A 32 g search drone needs its skeleton, 200 a year. Origin: its axis, at the dock's floor.

- It stands on a ring 54.6 to 63.8 mm across, 1.6 high. Dock hooks grip 1.6 mm over both edges; a hand pulls with 6 N.
- Motors: 9.5 mm, face z = 14.8, 22 out on the diagonals, three M1.4 screws from below on a 6.6 mm circle. Jets below are 23.6 mm across.
- Board: 24 mm square, turned 45 degrees, z = 8 to 8.8, with 1.5 mm holes in two opposite corners, 9.8 mm from its middle each way.
- Cell: 11.5 x 60 x 7 mm along y, taped down at z = 12.1.
- Cover: hem at z = 16, radius 39.2; catches 5 wide and 0.8 high on x and y, inner radius 37.7.
- Air duct: deck's underside z = 26.6, slots 1.3 wide at radius 36.4, 22.5 degrees past each axis. Its four nozzles, 24.8 mm across, reach down round the motors to z = 12; on its outer side each has a notch 1.8 wide, up to z = 16, for what carries the motor.
- Two forward sensors and a lamp, each 5 mm square, at x = 31, y = -6, 0, 6, z = 12.2; downward camera at x = -21.

Every gram costs flight time, so the frame is an open cage, printed in PA12 powder with walls near 1 mm.

The sole is two 1 mm hoops tied together, which gives the hooks both edges and lets air through. Eight bars rise from it to a rim at z = 16. They stand 22.5 degrees from the motors' lines, beside the jets.

Four arms, 1.2 mm thick and set on edge, run from a central cradle to the rim. Each carries a motor cup 11 mm across with a 0.8 mm floor for the screws. The cradle has a spine for the cell's tape, two pegs for the board below and a tab for the downward camera. A shelf at the front holds the sensors.

The arms' outer ends run into the rim's underside as far as radius 38.2, which makes the necks where they meet it 1 mm thick. Ending at 37.4, they would leave necks of only 0.5 mm, half of what the walls should have, and these four necks carry cell, board and motors.

Four barbs snap over the cover's catches with 0.4 mm to spare, and keys beside them stop it turning. Four studs end in 1 mm pegs that centre the air duct.

The model, in build123d:

```python
"""Scout frame. A tapered cage on an open sole of two hoops, with arms, motor cups, and the cradle for cell and board. Its bars stand beside the rotors' wash. The dock's floor, z = 0 in the brief, is z = 80 here."""

from build123d import *

BOWL_FLOOR_Z = 80
SOLE_R = (27.3, 31.9)
SOLE_T = 1.6
SPLIT_Z = 96
HEM_R = 39.2
CATCH_R, CATCH_H, CATCH_W, CATCH_PLAY, BARB, KEY_W, KEY_H = 37.7, 0.8, 5, 0.4, 0.7, 1, 1.8
RIM_IN_R, GUARD_T, GUARD_BARS, BAR_W, BAR_KNEE_Z, HOOP_W = 36.8, 0.8, 8, 1.5, 84, 1
ROTOR_R = 22
ROTOR_ANGLES = (45, 135, 225, 315)
SCOUT_DECK_Z = 106.6
SCOUT_DUCT_T = 0.6
STUD_R, STUD_ANGLE, STUD_D, STUD_PEG_D = 36.4, 22.5, 1.6, 1  # the studs that carry the scout's duct
STUD_HEAD_D = 2.6
STUD_HEAD_H = 1.5
MICRO_Z = 94.8
MICRO_PCD = 6.6
CUP_R = 5.5
CUP_H = 2.2
SCOUT_BOARD, SCOUT_BOARD_Z, SCOUT_PEGS, PEG_D = (24, 24, 0.8), 88, [(9.8, 9.8), (-9.8, -9.8)], 1.2
BOARD_TURN = 45  # board and cradle keep their corners out of the rotors' wash
CRADLE_Z = 90.8
CELL = (11.5, 60, 7)
TAPE = (8, 16, 0.5)
SENSOR_X = 31
SENSOR_Z = 92.2
SENSOR_W = 5
LANDING_X = -21
ON_BASE = (Align.CENTER, Align.CENTER, Align.MIN)
HANGING = (Align.CENTER, Align.CENTER, Align.MAX)
CUT = Mode.SUBTRACT


def level(z):
    return Plane.XY.offset(z)


def span(xs, ys, radius=0, mode=Mode.ADD):
    """A rectangle between two pairs of limits, in the open sketch."""
    with Locations((sum(xs) / 2, sum(ys) / 2)):
        size = abs(xs[1] - xs[0]), abs(ys[1] - ys[0])
        RectangleRounded(*size, radius, mode=mode) if radius else Rectangle(*size, mode=mode)


def both(half):
    return -half, half


def turned(angles, *places):
    """Each of the places, at each of the angles about the centre line."""
    return [Rot(0, 0, a) * p for a in angles for p in places]


(inner, outer), sole, rim_z, board_top = SOLE_R, BOWL_FLOOR_Z, SPLIT_Z - GUARD_T, SCOUT_BOARD_Z + SCOUT_BOARD[2]
hook_r, hook_z, cup_z, cradle = CATCH_R - 0.1, SPLIT_Z + CATCH_H + CATCH_PLAY, MICRO_Z - CUP_H, 2 * SCOUT_PEGS[0][0]
bar = [((inner + outer) / 2, sole + SOLE_T / 2), ((inner + outer) / 2, BAR_KNEE_Z), (RIM_IN_R + 0.6, SPLIT_Z - 0.2)]
with BuildPart() as frame:
    with BuildSketch(Plane.XZ):
        Polygon((inner + 0.4, sole), (outer - 0.4, sole), (outer, sole + 0.4), (outer, sole + SOLE_T), (inner, sole + SOLE_T), (inner, sole + 0.4), align=None)
        span((inner + HOOP_W, outer - HOOP_W), (sole, sole + SOLE_T), mode=CUT)
        span((RIM_IN_R, HEM_R), (rim_z, SPLIT_Z))
    revolve(axis=Axis.Z)
    with BuildSketch(level(sole)):
        for start, width in ((0, HOOP_W), (180 / GUARD_BARS, BAR_W)):
            with PolarLocations(0, GUARD_BARS, start):
                span((inner + HOOP_W / 2, outer - HOOP_W / 2), both(width / 2))
    extrude(amount=SOLE_T)
    with BuildSketch(*[Plane(Rot(0, 0, 360 / GUARD_BARS * (k + 0.5)) * Plane.XZ.location) for k in range(GUARD_BARS)]):
        Polygon(*[(r + 0.5, z) for r, z in bar], *[(r - 0.5, z) for r, z in reversed(bar)], align=None)
    extrude(amount=BAR_W / 2, both=True)
    # barbs and keys for the cover, studs for the duct
    with BuildSketch(*[Plane(Rot(0, 0, a) * Plane.XZ.location) for a in (0, 90, 180, 270)]):
        Polygon((hook_r - GUARD_T - 0.1, rim_z), (hook_r - 0.1, rim_z), (hook_r - 0.1, hook_z), (hook_r + BARB, hook_z), (hook_r + BARB, hook_z + 0.3),
                (hook_r - 0.1, hook_z + 1.8), (hook_r - GUARD_T - 0.1, hook_z + 1.8), align=None)
    extrude(amount=1.5, both=True)
    with BuildSketch(level(SPLIT_Z)):
        with PolarLocations(0, len(ROTOR_ANGLES)):
            for side in (-1, 1):
                span((RIM_IN_R + 0.2, HEM_R - 1.1), (side * (CATCH_W / 2 + 0.3), side * (CATCH_W / 2 + 0.3 + KEY_W)))
    extrude(amount=KEY_H)
    with Locations((0, 0, SCOUT_DECK_Z)), PolarLocations(STUD_R, len(ROTOR_ANGLES), STUD_ANGLE):
        Cylinder(STUD_D / 2, SCOUT_DECK_Z - rim_z + 1, align=HANGING)
        Cone(STUD_D / 2, STUD_HEAD_D / 2, STUD_HEAD_H, align=HANGING)
        Cylinder(STUD_PEG_D / 2, SCOUT_DUCT_T, align=ON_BASE)
    # the cradle, with a spine for the cell's tape and a tab for the landing camera
    with BuildSketch(level(CRADLE_Z)):
        RectangleRounded(cradle + 2.4, cradle + 2.4, 1.2, rotation=BOARD_TURN)
        span((LANDING_X, 0), both(1))
        with Locations((LANDING_X, 0)):
            Rectangle(SENSOR_W, SENSOR_W)
        with BuildSketch(mode=CUT):
            RectangleRounded(cradle - 2, cradle - 2, 2, rotation=BOARD_TURN)
            Rectangle(TAPE[0], CELL[1], mode=CUT)
    extrude(amount=GUARD_T)
    # the arms reach far enough under the rim to meet it in necks 1 thick
    with BuildSketch(*[Plane(Rot(0, 0, a) * Plane.XZ.location) for a in ROTOR_ANGLES]):
        Polygon((9.5, CRADLE_Z), (13, CRADLE_Z), (ROTOR_R - CUP_R + 0.4, cup_z), (RIM_IN_R - 1.5, cup_z), (RIM_IN_R + 1.4, SPLIT_Z - 0.4), (RIM_IN_R - 1, SPLIT_Z - 0.4),
                (ROTOR_R + CUP_R, MICRO_Z), (ROTOR_R - CUP_R, MICRO_Z), (9.5, CRADLE_Z + GUARD_T), align=None)
    extrude(amount=0.6, both=True)
    with Locations((0, 0, cup_z)), PolarLocations(ROTOR_R, len(ROTOR_ANGLES), ROTOR_ANGLES[0]):
        Cylinder(CUP_R, CUP_H, align=ON_BASE)
        Cylinder(CUP_R - GUARD_T, CUP_H - GUARD_T, align=ON_BASE, mode=CUT)
        with PolarLocations(MICRO_PCD / 2, 3):
            Cylinder(0.8, CUP_H, align=ON_BASE, mode=CUT)
    with Locations(turned([BOARD_TURN], *[Pos(x, y, board_top) for x, y in SCOUT_PEGS])):
        Cylinder(1.15, CRADLE_Z - board_top, align=ON_BASE)
        Cylinder(PEG_D / 2, SCOUT_BOARD[2] + 0.3, align=HANGING)
    # a shelf under the two sensors and the lamp
    with BuildSketch(level(SENSOR_Z - SENSOR_W / 2)):
        span((SENSOR_X - 1.2, RIM_IN_R), both(13.4))
        Circle(SENSOR_X + 2.7, mode=Mode.INTERSECT)
    extrude(amount=-GUARD_T)

result = frame.part
```
